We need the right half of a small sumo robot's nose. It slides on the ring and holds four hinged pencils. In mm: x outward from the middle, y rearward, z up from the ring.

Pencils stand at x = 6.55, 18.05, 29.55 and 41.05, with hubs 9.5 long. They fall forward through 95 degrees, until they lie level, out over the front edge. Their tails sweep a 7.4 radius. They turn on a Ø3.175 rod, 47.4 long, at y -40.3, z 8.6, and rest on another, 45.9 long, at y -46.3, z 3.7. Each pencil can press the second rod down with 46 N; the outermost may be struck sideways with 1 N, 52 mm out.

The left half meets yours at x = 0. The body offers a face at y -30 up to z 14.1, an underside at z 4.2 back to y -21.3, and M2.5 threads at x 7 and 30, y -26. A lamp and a light sensor, 5.5 apart, look down at (41.7, -27).

Stay within x 50 and y -50. The nose must back off the ring's rim. One a year.

Acetal slides well and cuts cleanly, so the nose needs no separate skid. Both 3.2 mm rod holes are drilled from the inner face while the block is solid; then the four 9.9 mm slots are cut. That leaves 0.4 mm of side play for the pencils' hubs.

The inner tines are 1.6 mm thick and the outer one 2.5 mm. The holes stop after the fourth tine, which keeps them short. A keyseat 1.7 mm deep in the outer tine takes the end of the pivot rod, so that end can't bend fore and aft when the outermost pencil is struck sideways. The left half closes the holes' open ends.

At the fourth tine the stop rod's overhang raises 46 N to about 70 N: 70 / (3.2 x 1.6) = 14 MPa of bearing pressure, which acetal stands.

A low tongue reaches under the body for two countersunk screws and has a window for the sensors. From y = -42 the sole rises 3 degrees, and the front edge has a 0.6 mm chamfer.

The part in CadQuery (millimetres):

```python
"""Right comb."""

from math import cos, radians, sin, tan
import cadquery as cq

CLEAR = {2: 2.2, 2.5: 2.7, 3: 3.4}
SINK = {2: 4.48, 2.5: 5.6, 3: 6.72}  # heads to ISO 10642
LEAD_IN = 0.3
COMB_FRONT, COMB_BACK, COMB_H = -49, -21.5, 14
WEB_Y, TONGUE_Z = -30, 4.2  # the web bears on the body's front, and a low tongue reaches under the body
SLOTS, SLOT_W, TINE, OUTER_TINE = 4, 9.9, 1.6, 2.5
SLOT_END = -32.4
SLOT_X = [TINE + SLOT_W / 2 + k * (TINE + SLOT_W) for k in range(SLOTS)]
HALF_W = SLOTS * (TINE + SLOT_W) + OUTER_TINE
SKID_CHAMFER = 0.6
SKID_END, RAKE = -42, 3  # behind the skid, sole and belly rise toward the tail, so that no step can hook on the ring's rim
ROD_D, ROD_HOLE = 3.175, 3.2  # 1/8 in rod
ROD_END = HALF_W - OUTER_TINE  # the stop rod runs through four tines and butts against the fifth, which no drill reaches
KEYSEAT_D, KEYSEAT_DEEP = 9, 1.7  # the fifth tine carries the pivot rod's end in a keyseat, in place of a blind hole
KEYSEAT_X = ROD_END + KEYSEAT_DEEP - KEYSEAT_D / 2
COMB_SCREW_X, COMB_SCREW_Y, COMB_SCREW_Z = (7, 30), -26, 1.2  # driven from below, with the wheels on
PIVOT_Y, PIVOT_Z = -40.3, 8.6
LEAN, SWING = 5.5, 95
HEX_AF = 6.7
SLEEVE_D = 7.9
UP, DOWN = radians(LEAN), radians(SWING - LEAN)
GAP_UP, GAP_DOWN = (SLEEVE_D + ROD_D) / 2, (HEX_AF + ROD_D) / 2
STOP_Y = PIVOT_Y - (GAP_UP * sin(DOWN) + GAP_DOWN * sin(UP)) / sin(UP + DOWN)
STOP_Z = PIVOT_Z - (GAP_DOWN * cos(UP) - GAP_UP * cos(DOWN)) / sin(UP + DOWN)
EYES = [(-41.7, -27), (41.7, -27), (0, 38.7)]  # the front ones look through the combs' tongues
EYE_APART = 5.5
EYE_WINDOW = 4.4

section = [
    (COMB_FRONT, SKID_CHAMFER),
    (COMB_FRONT + SKID_CHAMFER, 0),
    (SKID_END, 0),
    (COMB_BACK, (COMB_BACK - SKID_END) * tan(radians(RAKE))),  # the ramp that lifts the nose back onto the ring
    (COMB_BACK, TONGUE_Z),
    (WEB_Y, TONGUE_Z),
    (WEB_Y, COMB_H),
    (COMB_FRONT, COMB_H),
]
part = cq.Workplane("YZ").polyline(section).close().extrude(HALF_W)

# open toward the other comb, which traps the rods
part = (
    part.copyWorkplane(cq.Workplane("ZY"))
    .pushPoints([(PIVOT_Z, PIVOT_Y), (STOP_Z, STOP_Y)])
    .cskHole(ROD_HOLE, ROD_HOLE + 2 * LEAD_IN, 90, depth=SLOT_X[-1])
)

slots = (
    cq.Workplane("XY")
    .pushPoints([(x, (SLOT_END + COMB_FRONT) / 2) for x in SLOT_X])
    .rect(SLOT_W, SLOT_END - COMB_FRONT)
    .extrude(COMB_H)
)
part = part.cut(slots)

# its flanks hold the pivot rod when the outer pencil is struck from the side
keyseat = (
    cq.Workplane("XZ", origin=(0, PIVOT_Y, 0))
    .center(KEYSEAT_X, PIVOT_Z)
    .circle(KEYSEAT_D / 2)
    .extrude(ROD_HOLE / 2, both=True)
)
part = part.cut(keyseat)

eye = (
    cq.Workplane("XY")
    .center(*EYES[1])
    .slot2D(EYE_APART + EYE_WINDOW, EYE_WINDOW)
    .extrude(TONGUE_Z)
)
part = part.cut(eye)

# the screw heads' faces lie sunk below the sole
part = (
    part.copyWorkplane(cq.Workplane("YX"))
    .pushPoints([(COMB_SCREW_Y, x) for x in COMB_SCREW_X])
    .cskHole(CLEAR[2.5], SINK[2.5] + 2 * COMB_SCREW_Z, 90)
)

result = part
```
